This wall closes the left side of a busbar fuse holder and carries one end of its hinged cover. Positions are from the cover's pivot axis and the wall's outer face.

- Covers the side from 26 mm below to 304 mm above the pivot, and from 19 mm in front to 79 mm behind.
- Cover pivot 15.7 mm across, ending 1.8 mm inside the outer face. The open cover lifts 26 mm and must then come out to the front.
- A 13 mm stop pin on the cover, at 56.5 mm radius and, when shut, 3 degrees above level behind the pivot, ends 3.2 mm inside the outer face. The cover stops at 81 degrees and takes 150 N at its grip, 323 mm from the pivot, shared by two walls.
- The cover also fits the other end, mirrored about a line 142 mm above the pivot.
- Chassis bosses 54.5 mm behind the pivot, 56 and 228 mm above it, for 3.5 mm screws; their faces lie 7.5 mm inside the outer face. The wall also bears on the chassis floor, 76 mm behind the pivot.
- The cover's catch, 6 mm wide, clicks in 200 mm above the pivot and 4 to 12 mm in front of it.
- Upper shield: two barbs 2.4 mm wide snap in 280.5 mm above the pivot, 17 and 70.5 mm behind it.
- Lower shield: its 2.5 mm plate takes the place of the wall's front edge up to 14 mm above the pivot. A barb 2.4 mm wide snaps in 12 mm below the pivot and 17 mm behind it; a 5 mm peg points to the rear, 4 mm below the pivot and 7 mm inside the outer face.
- Cable shroud: a peg of 2.6 x 3.6 mm enters the wall from inside, 12 mm below the pivot and 70.5 mm behind it.
- Switch bay: open from the front edge to 70 mm behind the pivot, 128 to 156 mm above it.
- Vents must let warm air through and keep fingers out.
- 4,000 a year.

A flat plate with many openings suits injection moulding, with nearly all of them along the tool's pull. Glass-filled PA6 carries the hinge loads. The plate is 3 mm thick.

The pivot turns in a 16 mm slot that runs upward. Above it a groove 1.5 mm deep on the inside leads to the front edge, so the lifted pivot comes out while the outer skin in front of the slot stays whole. A bearing 3 mm proud inside lengthens the pivot's support. The stop is a rib 4 mm thick: 150 x 323 / 56.5 gives about 860 N, or 430 N for each wall.

Slots, ribs and groove are repeated in mirror image at the other end, so the cover can hang from either. Two round recesses 5 mm deep take the chassis screws, whose heads stay below the surface. Six vents are 3.5 mm wide, too narrow for a finger.

The model, in FreeCAD:

```python
"""Left wall, drawn as the right one and then mirrored.

x = 0 is the holder's middle, y = 0 the wall's front edge, y grows to the rear and z upward.
The cover's pivot is at y = 19, z = 78; the finished wall's outer face is at x = -125.
"""

from math import cos, radians, sin, tan
import FreeCAD as App
import Part
from FreeCAD import Vector

DRAFT = 0.6
WALL = 2.5
PLAY = 0.2
SIDES = (-1, 1)
HALF = 125
MID = 220
BOTTOM, TOP = MID - 162, MID + 162
FLOOR, BACK = 95, 98
CHASSIS_HALF = 111.3
STEP_Y = 27
STEP_DOWN = 6
SIDE_IN = HALF - 3
CUPS, CUP_D, CUP_FLOOR = [(73.5, MID + s * 86) for s in SIDES], 20, HALF - 5
SNAP_Y, SNAP_Z, SNAP_W, SNAP_H = (8, 36, 89.5), (138.5, 154), 3, 4
CATCH_Y = 7
CATCH_Z = 58
CATCH_W = 8
CATCH_H = 12
TIE_X, TIE_Z, TIE_D, TIE_T, WALL_LEDGE = 118, 74, 5, 3, (72, 350)
VENTS, VENT_Y, VENT_L, VENT_W = (19, 31.5, 44), 70, 40, 3.5
SLITS = ((88, 92.5, 23, 33.5), (7, 46, 36, 38.5), (4, 46, 23.5, 26), (32.5, 38, 25, 33.5), (4, 10, 29.5, 32.5))
BAY_Y, BAY_HALF = 89, 14
PIVOT_Y, PIVOT_Z, PIVOT_D, HUB_D = 19, MID - 142, 16, 20
ENTRY = (22, 37.5)
OPEN = 81
BEARING_X = SIDE_IN - 3
GROOVE_X = SIDE_IN + 1.5
GROOVE = (17.5, 36)
PIN_R, PIN_D, PIN_ANGLE = 56.5, 13, 3
SHIELD_CORNER = 92


def line(*points):
    """A polyline through places in y and z."""
    return Part.makePolygon([Vector(0, y, z) for y, z in points])


def arc(*points):
    """An arc through three places in y and z."""
    return Part.Arc(*[Vector(0, y, z) for y, z in points]).toShape()


def prism(x0, x1, *outline):
    """A solid from x0 to x1 by its outline in y and z."""
    face = Part.Face(Part.Wire(list(outline)))
    face.translate(Vector(x0, 0, 0))
    return face.extrude(Vector(x1 - x0, 0, 0))


def rect(x0, x1, y0, y1, z0, z1, r=0):
    """A box by its faces; r rounds the edges along x."""
    box = Part.makeBox(x1 - x0, y1 - y0, z1 - z0, Vector(x0, y0, z0))
    if r:
        box = box.makeFillet(r, [e for e in box.Edges if e.BoundBox.XLength > (x1 - x0) / 2])
    return box


def disc(x0, x1, y, z, r):
    """A cylinder along x."""
    return Part.makeCylinder(r, x1 - x0, Vector(x0, y, z), Vector(1, 0, 0))


def tapered(x0, x1, y0, y1, z0, z1):
    """A box that narrows by the draft from x0 to x1."""
    wires = []
    for x, d in ((x0, 0), (x1, abs(x1 - x0) * tan(radians(DRAFT)))):
        wire = line((y0 + d, z0 + d), (y1 - d, z0 + d), (y1 - d, z1 - d), (y0 + d, z1 - d), (y0 + d, z0 + d))
        wires.append(wire.translated(Vector(x, 0, 0)))
    return Part.makeLoft(wires, True, True)


def both(solids):
    """The solids and their mirror images about the middle."""
    return solids + [s.mirror(Vector(0, 0, MID), Vector(0, 0, 1)) for s in solids]


def polar(r, angle):
    """A place in y and z about the cover's pivot."""
    return PIVOT_Y + r * cos(radians(angle)), PIVOT_Z + r * sin(radians(angle))


def vents():
    r = VENT_W / 2
    y0, y1 = VENT_Y - VENT_L / 2 + r, VENT_Y + VENT_L / 2 - r
    return [
        prism(
            BEARING_X, HALF,
            line((y0, z - r), (y1, z - r)),
            arc((y1, z - r), (y1 + r, z), (y1, z + r)),
            line((y1, z + r), (y0, z + r)),
            arc((y0, z + r), (y0 - r, z), (y0, z - r)),
        )
        for z in [MID + s * v for s in SIDES for v in VENTS]
    ]


def make_right_wall():
    wall = rect(SIDE_IN, HALF, 0, BACK, BOTTOM, TOP)
    wall = wall.fuse(rect(SIDE_IN, HALF, STEP_Y, BACK, BOTTOM - STEP_DOWN, BOTTOM))
    wall = wall.cut([
        rect(SIDE_IN, HALF, 0, WALL, BOTTOM, SHIELD_CORNER + PLAY),
        rect(SIDE_IN, HALF, 0, BAY_Y, MID - BAY_HALF, MID + BAY_HALF),
    ]).removeSplitter()

    # shallow field round each curved slot
    x = HALF - 0.4
    field = rect(x, HALF, 14.5, 91.5, MID - 119, MID - 70, 4)
    field = field.fuse(rect(x, HALF, 14.5, 80, PIVOT_Z + 2, MID - 110))
    field = field.cut(disc(x, HALF, PIVOT_Y, PIVOT_Z, 44)).removeSplitter()
    wall = wall.cut(both([field]) + [rect(x, HALF, STEP_Y, BACK, BOTTOM - 1, BOTTOM)])

    # bearing of the pivot, and the rib that stops the open cover
    stop, rear = polar(PIN_R, PIN_ANGLE + OPEN)[0] - PIN_D / 2 - PIVOT_Y, PIVOT_D / 2
    r = HUB_D / 2
    hub = prism(
        BEARING_X, SIDE_IN,
        arc((PIVOT_Y - r, PIVOT_Z), (PIVOT_Y + r, PIVOT_Z), (PIVOT_Y, PIVOT_Z + r))
        if False else arc((PIVOT_Y - r, PIVOT_Z), polar(r, -45), (PIVOT_Y, PIVOT_Z + r)),
        line((PIVOT_Y, PIVOT_Z + r), (PIVOT_Y, PIVOT_Z + GROOVE[0]), (PIVOT_Y - r, PIVOT_Z + GROOVE[0]), (PIVOT_Y - r, PIVOT_Z)),
    )
    corners = [(rear, -6), (rear + 3.5, -4), (rear + 3.5, 40), (stop, 45.5), (stop, 66), (stop - 4, 66), (stop - 4, 43.5), (rear, 37.5)]
    corners = [(PIVOT_Y + y, PIVOT_Z + z) for y, z in corners]
    rib = prism(BEARING_X, SIDE_IN, line(*corners, corners[0]))
    wall = wall.multiFuse(both([hub, rib])).removeSplitter()

    # groove by which the lifted pivot comes out
    groove = rect(SIDE_IN, GROOVE_X, 0, PIVOT_Y + PIVOT_D / 2, *(PIVOT_Z + z for z in GROOVE))
    wall = wall.cut(both([groove]))

    # ramps that lead the upper shield's barbs out of the spare holes
    edge = MID + SNAP_Z[1] + SNAP_H / 2
    ramps = []
    for y in SNAP_Y[1:]:
        points = [Vector(px, y - SNAP_W / 2, pz) for px, pz in ((SIDE_IN, edge), (GROOVE_X, edge), (SIDE_IN, edge + 3), (SIDE_IN, edge))]
        ramps.append(Part.Face(Part.makePolygon(points)).extrude(Vector(0, SNAP_W, 0)))
    wall = wall.cut(ramps)

    # curved slot
    outer = polar(64, PIN_ANGLE), polar(62.5, 35), (ENTRY[1], PIVOT_Z + 57.5)
    inner = polar(53, PIN_ANGLE), polar(50, 45), (ENTRY[0], PIVOT_Z + 45)
    holes = [
        prism(
            BEARING_X, HALF,
            arc(*outer),
            line(outer[2], (ENTRY[1], MID - 67), (ENTRY[0], MID - 67), inner[2]),
            arc(*inner[::-1]),
            line(inner[0], outer[0]),
        ),
        disc(BEARING_X, HALF, *polar(58.5, PIN_ANGLE), 6.5),
    ]
    # pivot slot
    r = PIVOT_D / 2
    holes.append(prism(
        BEARING_X, HALF,
        arc((PIVOT_Y - r, PIVOT_Z), (PIVOT_Y, PIVOT_Z - r), (PIVOT_Y + r, PIVOT_Z)),
        line((PIVOT_Y + r, PIVOT_Z), (PIVOT_Y + r, PIVOT_Z + 25), (PIVOT_Y - r, PIVOT_Z + 25), (PIVOT_Y - r, PIVOT_Z)),
    ))
    for y in SNAP_Y:
        for z in SNAP_Z:
            holes.append(rect(BEARING_X, HALF, y - SNAP_W / 2, y + SNAP_W / 2, MID - z - SNAP_H / 2, MID - z + SNAP_H / 2))
    holes.append(rect(BEARING_X, HALF, CATCH_Y, CATCH_Y + CATCH_W, MID - CATCH_Z - CATCH_H / 2, MID - CATCH_Z + CATCH_H / 2))
    for y0, y1, z0, z1 in SLITS:
        holes.append(rect(BEARING_X, HALF, y0, y1, MID - z1, MID - z0, 0.8))  # slits beside the switch bay
    holes = both(holes) + vents()
    holes.append(rect(BEARING_X, HALF, 11, 20, PIVOT_Z + 27.5, PIVOT_Z + GROOVE[1]))
    wall = wall.cut(holes).removeSplitter()

    # eye for the lower shield's peg, and ledge that bears on the chassis floor
    wall = wall.multiFuse([
        tapered(SIDE_IN, CHASSIS_HALF + 0.5, WALL, WALL + TIE_T, TIE_Z - 6, TIE_Z + 6),
        tapered(SIDE_IN, CHASSIS_HALF + 0.5, FLOOR - WALL, FLOOR, *WALL_LEDGE),
    ])
    wall = wall.cut(Part.makeCylinder(TIE_D / 2 + PLAY, TIE_T, Vector(TIE_X, WALL, TIE_Z), Vector(0, 1, 0)))

    inward = Vector(-1, 0, 0)
    slope = tan(radians(2))
    for y, z in CUPS:
        r, h = CUP_D / 2 + WALL, SIDE_IN - CUP_FLOOR + WALL
        wall = wall.fuse(Part.makeCone(r, r - h * slope, h, Vector(SIDE_IN, y, z), inward))
        r, h = CUP_D / 2, HALF - CUP_FLOOR
        wall = wall.cut(Part.makeCone(r, r - h * slope, h, Vector(HALF, y, z), inward))
        wall = wall.cut(disc(CUP_FLOOR - WALL, CUP_FLOOR, y, z, 1.9))
    return wall.removeSplitter()


result = make_right_wall().mirror(Vector(0, 0, 0), Vector(1, 0, 0))
Part.show(result)
```
